The body of a KF40 butterfly valve is split across the pipe into two identical halves. Design that half. Measure from the joint face and the pipe's axis; the stem lies in the joint face, along y.

- Port face at 33 mm: KF40, 55 outside, recess 41.2 by 2.5, rim 3, back 15°, neck at most 44.5.
- Seal ring: 47 across, bore 35.2, 19 wide over both halves, to be squeezed to 16. Its side lips, radius 21.0 to 23.3, reach 11.3 from the joint.
- Stem bushes: 13.95 across, with collars 16 by 5.95 centred at y = ±31.
- Handle housing: 31 across, straddles both halves with a 20.15 slot and rests at y = 37.5.

Loads are 1 bar, 250 N at each bush and 13 N m from the housing. Air, nitrogen, argon and some pump vapour down to 1e-4 mbar, 0 to 80 °C. We need 3,000 a year.

The slot of 20.15 mm sets the plate at 10 mm per half, and the squeeze to 16 mm sets the seal pocket at 8 mm deep. The pocket is 48 mm across, which leaves the rubber 0.5 mm all round to spread into. A groove 3 mm wide in its floor runs on to 11.5 mm from the joint and takes the lip.

I forge it in 304 stainless steel, since a 78 mm bar blank would lose nearly three quarters of its weight as chips. Turning then forms the port, pocket and bore.

Half-round channels of 14 mm hold the bushes. The keyways are 6 mm wide and 21 mm long with 2.5 mm corners, so their straight sides cover the whole 16 mm collar. At 8.2 mm deep they leave 1.8 mm of plate.

Four 5.2 mm holes for M5 screws sit on a 69 mm circle at 45°, clear of the stem. A flat at 37.5 mm seats the housing. The neck is 42 mm outside a 37 mm bore.

The model, in build123d:

```python
"""Body half. The pipe runs along z from the joint face, the stem along y."""

from math import radians, tan
from build123d import *

FLANGE_D, FLANGE_RIM, FLANGE_TAPER = 55, 3, 15
RECESS_D, RECESS_DEPTH = 41.2, 2.5
BODY_D, PLATE_T, HALF_L, BORE_D = 78, 10, 33, 37
BOSS_D, BOSS_END, NECK_D, NECK_START = 55, 14.5, 42, 20
BOSS_FILLET, NECK_FILLET = 1, 2
THROAT_D, THROAT_START, THROAT_END = 35, 9, 12.5  # the bore narrows toward the seat
EDGE, FINE_EDGE = 0.5, 0.2
FLAT_H = 37.5
BOLT_CIRCLE, BOLT_HOLE_D, BOLT_ANGLES = 69, 5.2, (45, 135, 225, 315)
POCKET_D, POCKET_DEPTH = 48, 8
GROOVE_D, GROOVE_W, GROOVE_DEPTH, GROOVE_ROUND = POCKET_D - 0.4, 3, 11.5, 1  # takes the seat's lip
CHANNEL_D = 14  # holds a bush at each stem
KEYWAY_H, KEYWAY_W, KEYWAY_L, KEYWAY_DEPTH, KEYWAY_R = 31, 6, 21, 8.2, 2.5  # the bushes' collars register the halves here
RIM_START = HALF_L - FLANGE_RIM
NECK_END = RIM_START - (FLANGE_D - NECK_D) / 2 * tan(radians(FLANGE_TAPER))
FLANGE = [(FLANGE_D / 2 - FINE_EDGE, HALF_L), (FLANGE_D / 2, HALF_L - FINE_EDGE)]
NECK = [(FLANGE_D / 2, RIM_START), (NECK_D / 2, NECK_END, NECK_FILLET), (NECK_D / 2, NECK_START, NECK_FILLET), (BOSS_D / 2, BOSS_END)]
BOSS = [(BOSS_D / 2, PLATE_T, BOSS_FILLET), (BODY_D / 2 - EDGE, PLATE_T)]
PLATE = [(BODY_D / 2, PLATE_T - EDGE), (BODY_D / 2, FINE_EDGE), (BODY_D / 2 - FINE_EDGE, 0)]
POCKET = [(POCKET_D / 2 + EDGE, 0), (POCKET_D / 2, 2 * EDGE), (POCKET_D / 2, POCKET_DEPTH),
          (THROAT_D / 2, POCKET_DEPTH, EDGE)]
THROAT = [(THROAT_D / 2, THROAT_START), (BORE_D / 2, THROAT_END)]
RECESS = [(BORE_D / 2, HALF_L - RECESS_DEPTH), (RECESS_D / 2, HALF_L - RECESS_DEPTH), (RECESS_D / 2, HALF_L)]


def outline(corners):
    """A half section through corners (r, z), or (r, z, fillet radius)."""
    with BuildSketch(Plane.XZ) as section:
        Polygon(*[c[:2] for c in corners], align=None)
        for r, z, radius in (c for c in corners if len(c) == 3):
            fillet(section.vertices().sort_by_distance((r, z, 0))[0], radius)
    return section.sketch


outer, inner = GROOVE_D / 2, GROOVE_D / 2 - GROOVE_W
groove = [(outer, POCKET_DEPTH), (outer, GROOVE_DEPTH, EDGE), (inner, GROOVE_DEPTH, EDGE), (inner, POCKET_DEPTH, GROOVE_ROUND)]
section = outline(FLANGE + NECK + BOSS + PLATE + POCKET[:-1] + groove + POCKET[-1:] + THROAT + RECESS)
with BuildPart() as half:
    revolve(section)
    Cylinder(CHANNEL_D / 2, 2 * BODY_D, rotation=(90, 0, 0), mode=Mode.SUBTRACT)
    with BuildSketch():
        with GridLocations(0, 2 * KEYWAY_H, 1, 2):
            RectangleRounded(KEYWAY_L, KEYWAY_W, KEYWAY_R)
    extrude(amount=KEYWAY_DEPTH, mode=Mode.SUBTRACT)
    with PolarLocations(BOLT_CIRCLE / 2, len(BOLT_ANGLES), BOLT_ANGLES[0]):
        Hole(BOLT_HOLE_D / 2)
    split(bisect_by=Plane.XZ.offset(-FLAT_H))

result = half.part
```
